- Inner half of a two-pin knee in a leg strut. It holds both pins and carries an outer plate.
- Datum: midway between the pins; forward and up.
- Pins: 10 mm, class m6, at ±21 up. The outer plate takes their far ends.
- Two toothed bars, 12 mm thick with a 1 mm thrust flange on each face, turn on the pins. Ahead of its pin, each bar's head stays within 43.2 mm of the pin's axis. Its teeth, which also pass behind the pin, reach 24 mm from that axis.
- Each bar swings back 67.5°. There it must stop on this part, with a flat that lies 13 mm behind its pin and runs at least from 15 to 29 mm along the bar from there.
- The outer plate is screwed on with M5 at 54 forward, and M3 at 66 forward and 29 back, all at height 0.
- Load: 1,000 N from pin to pin, along a line 12 to 13 mm outboard of the bars' middle.
- The wearer's knee lies against the inner side. Mud and water get in.
- 200 a year.

Pin seats, stops and supports for the outer plate must agree closely, so they are milled in one set-up from one piece of 7075-T6. The back is then faced.

The base is 8 mm thick and grips each pin over that length, less a 0.4 mm lead-in and the chamfer on the pin's end, in a hole reamed 0.03 mm under size. Nose and post stand 14.2 mm high: bar, two flanges and 0.2 mm of play. The nose is hollowed at 50 mm radius about each pin, which clears the bars' heads by almost 7 mm. The post at the rear has two sloping sides, and each bar's flat lies against one of them at 67.5°. The bending stop therefore stays off the teeth.

The outline is a shield, 110 mm from back to nose and 135 mm high, that covers the gears. Pockets beside the seats leave a 2.5 mm skin to save weight. Two slits, 2 mm deep, in the nose's rim let water and grit out.

The part in CadQuery (millimetres):

```python
"""Knee case. Inner plate, with the closed nose and the post that carry the outer plate."""

from math import cos, radians, sin
import cadquery as cq

KNEE_RANGE = 135
BAR = 12  # thickness of both toothed bars
PLAY = 0.2  # in all, of a bar and its two flanges between base and outer plate
LEAD_IN = 0.4
PRESS = 0.03
PITCH = {3: 0.5, 4: 0.7, 5: 0.8, 6: 1.0, 8: 1.25, 10: 1.0}
CORE = {3: 2.5, 4: 3.3, 5: 4.2, 6: 5.0, 8: 6.8, 10: 9.0}
FLANGE_T = 1
COVER_THREAD = 7.5
MODULE = 3
TEETH = 14
PITCH_R = MODULE * TEETH / 2
TIP_R = PITCH_R + MODULE
KNEE_PIN = 10
KNEE_GAP = BAR / 2 + FLANGE_T + PLAY / 2
CASE_T = 8
SHIELD_BACK, SHIELD_CORNER, SHIELD_FLANK, SHIELD_NOSE = (-37, 30), (1, 68), (43, 43), 73
NOSE_R, NOSE_HALF, NOSE_THREAD, POST_FRONT = 50, 30, 11.5, -24.5
NOSE_SLIT, NOSE_SLIT_DEPTH = (8, 26), 2
NOSE_SCREW = (54, 0)
RIM_SCREWS = [(66, 0), (-29, 0)]
LOBE = 13
CASE_POCKET, CASE_SKIN = [(13, 3, 4.5), (42, 3, 4.5), (44, 33, 4.5), (2, 61, 8), (-26, 33, 4.5), (13, 33, 8)], 2.5


def level(z):
    return cq.Workplane("XY", origin=(0, 0, z))


def outline(corners, z0, z1):
    """A prism through (x, y), or (x, y, radius) where the corner is rounded."""
    body = level(z0).polyline([c[:2] for c in corners]).close().extrude(z1 - z0)
    for x, y, *radius in corners:
        if radius:
            corner = cq.selectors.NearestToPointSelector((x, y, (z0 + z1) / 2))
            body = body.edges("|Z").edges(corner).fillet(radius[0])
    return body


def tap_blind(body, places, size, depth):
    """Blind threads from the top of the nose and the post."""
    return (
        body.copyWorkplane(level(KNEE_GAP))
        .pushPoints(places)
        .cboreHole(CORE[size], size, depth, depth + 3 * PITCH[size])
    )


KNEE_PINS = [(0, PITCH_R), (0, -PITCH_R)]


def shield(z0, z1):
    def across(p):
        return (p[0], -p[1])

    return (
        level(z0)
        .moveTo(*SHIELD_CORNER)
        .lineTo(*SHIELD_BACK)
        .lineTo(*across(SHIELD_BACK))
        .lineTo(*across(SHIELD_CORNER))
        .threePointArc(across(SHIELD_FLANK), (SHIELD_NOSE, 0))
        .threePointArc(SHIELD_FLANK, SHIELD_CORNER)
        .close()
        .extrude(z1 - z0)
        .edges("|Z")
        .fillet(3)
    )


bend = radians(KNEE_RANGE / 2)


def post_side(x):
    return (x, PITCH_R - (LOBE + x * cos(bend)) / sin(bend))


post = [post_side(SHIELD_BACK[0]), (*post_side(POST_FRONT), 1)]

carriers = outline(
    [(TIP_R, -NOSE_HALF), (SHIELD_NOSE, -NOSE_HALF), (SHIELD_NOSE, NOSE_HALF), (TIP_R, NOSE_HALF)],
    -KNEE_GAP,
    KNEE_GAP,
)
for pin in KNEE_PINS:
    carriers = carriers.cut(level(-KNEE_GAP).moveTo(*pin).circle(NOSE_R).extrude(2 * KNEE_GAP))
carriers = carriers.union(
    outline(post + [(x, -y, *r) for x, y, *r in reversed(post)], -KNEE_GAP, KNEE_GAP)
).intersect(shield(-KNEE_GAP, KNEE_GAP))

case = shield(-KNEE_GAP - CASE_T, -KNEE_GAP).union(carriers)

for k in (1, -1):
    case = case.cut(
        outline([(x, k * y, r) for x, y, r in CASE_POCKET], CASE_SKIN - KNEE_GAP - CASE_T, -KNEE_GAP)
    )
    # water and grit leave by these slits
    case = case.cut(
        level(KNEE_GAP - NOSE_SLIT_DEPTH)
        .center(SHIELD_NOSE, k * sum(NOSE_SLIT) / 2)
        .rect(2 * SHIELD_NOSE, NOSE_SLIT[1] - NOSE_SLIT[0])
        .extrude(NOSE_SLIT_DEPTH)
    )

case = (
    case.copyWorkplane(level(-KNEE_GAP))
    .pushPoints(KNEE_PINS)
    .cskHole(KNEE_PIN - PRESS, KNEE_PIN - PRESS + 2 * LEAD_IN, 90)
)
case = tap_blind(case, [NOSE_SCREW], 5, NOSE_THREAD)
case = tap_blind(case, RIM_SCREWS, 3, COVER_THREAD)

result = case
```
